This is the front body of an IP65 servo motor; it holds stator and front bearing and bolts to the machine. Depths run rearward from the flange face. The machine takes a 60 j6 pilot, 2.5 mm high, and four M5 cap screws on a 75 mm circle, put in from behind, in a room 80 mm wide. On the axis lie a 16 mm shaft sleeve, whose front face is level with the flange face and is the shoulder for a coupling's hub, a 26 x 5 seal from depth 1, a wave washer from 7.5 to 9, a 28 x 8 bearing from 9, and a stator of 55.09 from 27 to 77.4, whose coil ends start at 22.3 within radius 24.6 and widen to 25 by 23.2 and to 25.4 farther back; tabs within radius 17 reach forward to 21.5. Potting resin fills the room round the coil ends from 22 on. A 60 mm square rear housing with a 55 mm spigot, 5 long, closes it at 89; its four M3 screws enter 7 mm at (±25.5, ±16.5). The bearing carries 260 N, peak torque is 4.4 N m, and most of some 115 W of heat leaves through the flange. Yearly need: 5,000.

Heat has to run from stator to flange, so both are in one piece of A380. At 5,000 a year it is die-cast, with slides for the corner channels and draft in the cast rooms. Pilot, seal bore, bearing seat and stator bore are turned; the last two both open rearward and can be bored in one clamping.

A 60 square body leaves 2.5 mm of wall beside the 55 bore. The channel floors have a radius of 30.5, which clears an 8.5 screw head by 2.7 mm. Just behind the flange they deepen to 26.5, and pads inside back them up: the wall there is over 3 mm, and just under 2 at the ramp between the two depths.

The flange is 70 square and 7 thick at its root, falling to 6.6 at the rim as draft. The M3 holes end at depth 80.2, behind the stator, so their thin walls stay clear of its shrink fit. A flared mouth leads the O-ring in.

CAD program (build123d, mm):

```python
"""Main housing."""

import functools
import math
from build123d import *

FLANGE, FLANGE_CORNER, FLANGE_RIM, FLANGE_ROOT = 70, 6, 6.6, 7
PILOT_D, PILOT_H = 60, 2.5
BOLT_CIRCLE, BOLT_HOLE = 75, 6
RECESS_D, RECESS_FLOOR, NOSE_D = 54, 3, 32
BODY, JOINT = 60, 89
CHANNEL_WALL, CHANNEL_FLOOR_R = 20, 30.5
NECK_WALL, NECK_FLOOR_R, NECK_END, RAMP_END = 16, 26.5, 21, 25
CHANNEL_EDGE, CHANNEL_LEAN, CHANNEL_BLEND, NECK_BLEND = 1, 0.3, 1, 0.8
SEAL_D, SEAL_W, SEAL_AT, LIP_D = 26, 5, 1, 20  # nose and seal lie behind the shaft's shoulder, so that a hub turns clear
FRONT_WALL, FRONT_SEAT_AT, HUB_D, HUB_END = 6.5, 7.5, 35, 18
ROOM_R, ROOM_FLAT, ROOM_FLAT_END = 25.9, 23, 23.2
LEAD_IN, SEAT_PLAY, MOUTH_FLARE, MOUTH_L = 0.5, 0.01, 0.35, 0.8
EDGE_BREAK = 0.3  # on the cut edges of the castings
TIE_X = 25.5
TIE_Y = 16.5
CAST_R = 1
STACK_AT = 27
STATOR_D = 55
FRONT_BEARING = (12, 28, 8, 17.1)
SCREWS = {2.5: (0.45, 2.7, 4.5, 2.5, 2), 3: (0.5, 3.4, 5.5, 3, 2.5), 4: (0.7, 4.5, 7, 4, 3)}
TIE_TAP = 8
TIES = [(sx * TIE_X, sy * TIE_Y) for sx, sy in ((1, 1), (-1, 1), (-1, -1), (1, -1))]
LOW = (Align.CENTER, Align.CENTER, Align.MIN)
HIGH = (Align.CENTER, Align.CENTER, Align.MAX)


def polar(r, angle):
    return r * math.cos(math.radians(angle)), r * math.sin(math.radians(angle))


def lean(length, angle):
    return length * math.tan(math.radians(angle))


def half_section(*points):
    """The outline of a round piece, from points of radius and depth; a third number rounds that corner."""
    with BuildSketch(Plane.XZ) as outline:
        with BuildLine():
            Polyline(*[point[:2] for point in points], close=True)
        make_face()
        for r, depth, radius in (point for point in points if len(point) == 3):
            fillet(outline.vertices().sort_by_distance((r, depth, 0))[0], radius)
    return outline.sketch


def drilled_depth(thread, depth):
    return depth + 1.6 * SCREWS[thread][0]


def tapped_hole(thread, depth):
    """A blind thread at each current location, with the drilled hole beneath it."""
    Cylinder(thread / 2, depth, align=HIGH, mode=Mode.SUBTRACT)
    Cylinder((thread - SCREWS[thread][0]) / 2, drilled_depth(thread, depth), align=HIGH, mode=Mode.SUBTRACT)


def channels(wall, floor_r, depth):
    """The four corner channels, which let bolts and a key reach the flange."""
    face, top = BODY / 2, wall - CHANNEL_LEAN
    foot = math.sqrt(floor_r**2 - wall**2)
    with BuildSketch() as corner:
        with BuildLine():
            ThreePointArc((wall, foot), polar(floor_r, 45), (foot, wall))
            Polyline((foot, wall), (face - CHANNEL_EDGE, top), (face + 1, top - CHANNEL_EDGE - 1), (face + 1, face + 1), (top - CHANNEL_EDGE - 1, face + 1), (top, face - CHANNEL_EDGE), (wall, foot))
        make_face()
        fillet(corner.vertices().sort_by_distance((0, 0, 0))[:2], CHANNEL_BLEND)
    return [Location((0, 0, depth), (0, 0, 90 * k)) * corner.face() for k in range(4)]


@functools.cache
def main_skin():
    """The outside of the main housing, from the flange face to the joint."""
    with BuildPart() as skin:
        Box(BODY, BODY, JOINT, align=LOW)
        neck, channel = channels(NECK_WALL, NECK_FLOOR_R, NECK_END), channels(CHANNEL_WALL, CHANNEL_FLOOR_R, RAMP_END)
        extrude(neck, NECK_END, dir=(0, 0, -1), mode=Mode.SUBTRACT)
        extrude(channel, JOINT - RAMP_END, dir=(0, 0, 1), mode=Mode.SUBTRACT)
        for ramp in zip(neck, channel):
            loft(ramp, ruled=True, mode=Mode.SUBTRACT)
        with BuildSketch() as plate:
            Rectangle(FLANGE, FLANGE)
            chamfer(plate.vertices(), FLANGE_CORNER)
        extrude(amount=FLANGE_RIM)
        # The back of the flange falls toward the rim, as draft
        for depth, size in ((FLANGE_RIM, 1), (FLANGE_ROOT, 0.55)):
            with BuildSketch(Plane.XY.offset(depth)) as back:
                Rectangle(FLANGE * size, FLANGE * size)
                chamfer(back.vertices(), FLANGE_CORNER * size)
        loft(ruled=True)
        root = [e for e in skin.edges() if all(FLANGE_RIM + 0.01 < v.Z < FLANGE_ROOT for v in e.vertices())]
        fillet(root, NECK_BLEND)
    return skin.part


def front_recess():
    """The cast ring-shaped recess inside the pilot."""
    return [(NOSE_D / 2, SEAL_AT), (NOSE_D / 2 + 0.3, RECESS_FLOOR, CAST_R), (RECESS_D / 2 - 0.5, RECESS_FLOOR, CAST_R), (RECESS_D / 2, -PILOT_H)]


def front_room():
    """The cast room round the bearing hub, from the hub's end to the stator's shoulder."""
    hub_foot = HUB_D / 2 + lean(HUB_END - FRONT_WALL, 3)
    room_foot = ROOM_R - lean(STACK_AT - FRONT_WALL, 1.5)
    return [(HUB_D / 2, HUB_END), (hub_foot, FRONT_WALL, CAST_R), (room_foot, FRONT_WALL, CAST_R), (ROOM_R, STACK_AT)]


@functools.cache
def neck_pads():
    """Metal behind the four reliefs of the neck, which keeps the wall even and keys the potting."""
    top = ROOM_FLAT_END
    foot = ROOM_FLAT - lean(top - FRONT_WALL, 1.5)
    section = half_section((foot - 2, FRONT_WALL - 1), (foot - 2, FRONT_WALL), (foot, FRONT_WALL, CAST_R), (ROOM_FLAT, top - 3, 2), (ROOM_R, top), (ROOM_R, FRONT_WALL - 1))
    with BuildPart() as pads:
        for k in range(4):
            extrude(section.rotate(Axis.Z, 45 + 90 * k), NECK_WALL - 3, both=True)
    return pads.part


seat, seal, bore = (FRONT_BEARING[1] + SEAT_PLAY) / 2, SEAL_D / 2, STATOR_D / 2
with BuildPart() as housing:
    add(main_skin())
    ends = housing.faces().filter_by(Plane.XY).sort_by()
    chamfer(ends[0].edges() + ends[-1].edges(), EDGE_BREAK)
    revolve(half_section((0, 0), (PILOT_D / 2, 0), (PILOT_D / 2, LEAD_IN - PILOT_H), (PILOT_D / 2 - LEAD_IN, -PILOT_H), (0, -PILOT_H)), Axis.Z)
    # Seal bore, lip, bearing seat, room for the coil ends and stator bore
    inside = half_section(
        (0, -PILOT_H), *front_recess()[::-1], (seal + LEAD_IN, SEAL_AT), (seal, SEAL_AT + LEAD_IN), (seal, SEAL_AT + SEAL_W), (LIP_D / 2, SEAL_AT + SEAL_W),
        (LIP_D / 2, FRONT_SEAT_AT), (seat, FRONT_SEAT_AT), (seat, HUB_END - LEAD_IN), (seat + LEAD_IN, HUB_END), *front_room(),
        (bore, STACK_AT), (bore, JOINT - MOUTH_L), (bore + MOUTH_FLARE, JOINT), (0, JOINT))
    revolve(inside, Axis.Z, mode=Mode.SUBTRACT)
    chamfer(housing.edges().group_by(Axis.Z)[0].sort_by(SortBy.RADIUS)[0], EDGE_BREAK)
    add(neck_pads())
    with PolarLocations(BOLT_CIRCLE / 2, 4, 45):
        Cylinder(BOLT_HOLE / 2, FLANGE_ROOT, align=LOW, mode=Mode.SUBTRACT)
        Cone(BOLT_HOLE / 2 + EDGE_BREAK, BOLT_HOLE / 2, EDGE_BREAK, align=LOW, mode=Mode.SUBTRACT)
    with Locations(*[(x, y, JOINT) for x, y in TIES]):
        tapped_hole(3, TIE_TAP)

result = housing.part
```
